Along the edge where a cabinet tower's docking face meets the lamp recess, a strip must stand out from the face and shade it against stray light that grazes along it. The face has M4 threads 17 mm from that edge, at 845, 1227 and 1609 mm above the floor; two soft air sleeves cross the edge lower down, with their tops at about 823 mm, and at this edge the docked chamber comes no nearer to the face than 140 mm. The sleeves end on two collars of the chamber, 100 mm across, which begin 8 mm past the edge with their axes 68 mm out from the face; the top of the upper one is at 821 mm. The strip carries nothing but itself, works in clean-room air, and is needed 120 times a year.

What is asked for is a narrow screen on an existing row of three threads. An angle does it with one fold: one leg lies on the docking face, and the other stands out at the recess edge. I cut it by laser from 2 mm stainless 304, which can stay unpainted in clean-room air.

The foot is 34 mm wide, which puts the screws 17 mm from the edge in its middle. Holes of 4.5 mm leave the M4 screws some play over the 764 mm between the first and the last.

The strip starts at 828 mm, about 5 mm above the sleeves, so its lower end does not chafe them. It is 826 mm long.

The standing leg reaches out 48 mm at the bottom, and 22, 32 and 42 mm in three steps above 1202 mm. Straight out from the face, even the widest part stays 92 mm clear of the docked chamber. The chamber's upper collar comes nearest, about 13 mm from the strip's lower outer corner.

The part in build123d (millimetres):

```python
"""Near light strip. Its foot lies on the docking face at x = 0; y = 0 is the recess edge, and z = 0 is the strip's lower end, 828 above the floor."""

from build123d import *

SHEET = 2
CLEAR = {4: 4.5, 6: 6.6, 8: 9, 12: 13.5}
CENTRE = [(0, 0)]


def span(size):
    return size if isinstance(size, tuple) else (-size / 2, size / 2)


def grid(us, vs):
    return [(u, v) for u in us for v in vs]


def shifted(points, places):
    return [(u + du, v + dv) for du, dv in places for u, v in points]


TOWER = 650
WALL = 2 * SHEET  # the cabinet's end wall is two sheets thick; the docking face here is one
POST = (30, 30, 2)
NEAR_POST_Y = (WALL + POST[0] / 2, TOWER - SHEET - POST[0] / 2)
NEAR_STRIP_Z, NEAR_STRIP_STEPS = (828, 1654), [(42, 1467, 1654), (32, 1326, 1467), (22, 1202, 1326)]  # reach, from, to
NEAR_STRIP_SCREWS = grid(NEAR_POST_Y[1:], (845, 1227, 1609))


def block(x, y, z, at=CENTRE, mode=Mode.ADD):
    (x0, x1), (y0, y1), (z0, z1) = span(x), span(y), span(z)
    with Locations(*[(x0 + u, y0 + v, z0) for u, v in at]):
        Box(x1 - x0, y1 - y0, z1 - z0, align=Align.MIN, mode=mode)


def notch(x, y, z, at=CENTRE):
    block(x, y, z, at, Mode.SUBTRACT)


def boss(diameter, along, at=CENTRE, axis="Z", mode=Mode.ADD):
    start, end = span(along)
    mid = (start + end) / 2
    places = {"X": lambda y, z: Pos(mid, y, z) * Rot(0, 90, 0), "Y": lambda x, z: Pos(x, mid, z) * Rot(90, 0, 0), "Z": lambda x, y: Pos(x, y, mid)}
    with Locations(*[places[axis](*point) for point in at]):
        Cylinder(diameter / 2, end - start, mode=mode)


def drill(diameter, along, at=CENTRE, axis="Z"):
    boss(diameter, along, at, axis, Mode.SUBTRACT)


def fold(line, width, plane=Plane.XY, thick=SHEET, radii=None):
    """A strip folded along a line; its metal lies to the left. The inside radii are one thickness, unless they are given."""
    points = [Vector(*point) for point in line]
    lefts = [Vector(a.Y - b.Y, b.X - a.X).normalized() for a, b in zip(points, points[1:])]
    pairs = list(zip([lefts[0], *lefts], [*lefts, lefts[-1]]))
    others = [point + (a + b) * (thick / (1 + a.dot(b))) for point, (a, b) in zip(points, pairs)]
    start, end = span(width)
    with BuildSketch(plane.offset(start)) as section:
        Polygon(*points, *others[::-1], align=None)
        for point, other, (a, b), radius in zip(points[1:-1], others[1:], pairs[1:], radii or [thick] * len(line)):
            inner, outer = (other, point) if a.cross(b).Z > 0 else (point, other)
            fillet(section.vertices().sort_by_distance(inner)[0], radius)
            fillet(section.vertices().sort_by_distance(outer)[0], radius + thick)
    extrude(section.sketch, amount=end - start, dir=plane.z_dir)


reach, foot = 48, 34
with BuildPart() as piece:
    fold([(reach, 0), (0, 0), (0, -foot)], (0, NEAR_STRIP_Z[1] - NEAR_STRIP_Z[0]))
    for left, z0, z1 in NEAR_STRIP_STEPS:
        notch((left, reach), (-SHEET, 0), (z0 - NEAR_STRIP_Z[0], z1 - NEAR_STRIP_Z[0]))
    drill(CLEAR[4], (0, SHEET), shifted(NEAR_STRIP_SCREWS, [(-TOWER, -NEAR_STRIP_Z[0])]), "X")

result = piece.part
```
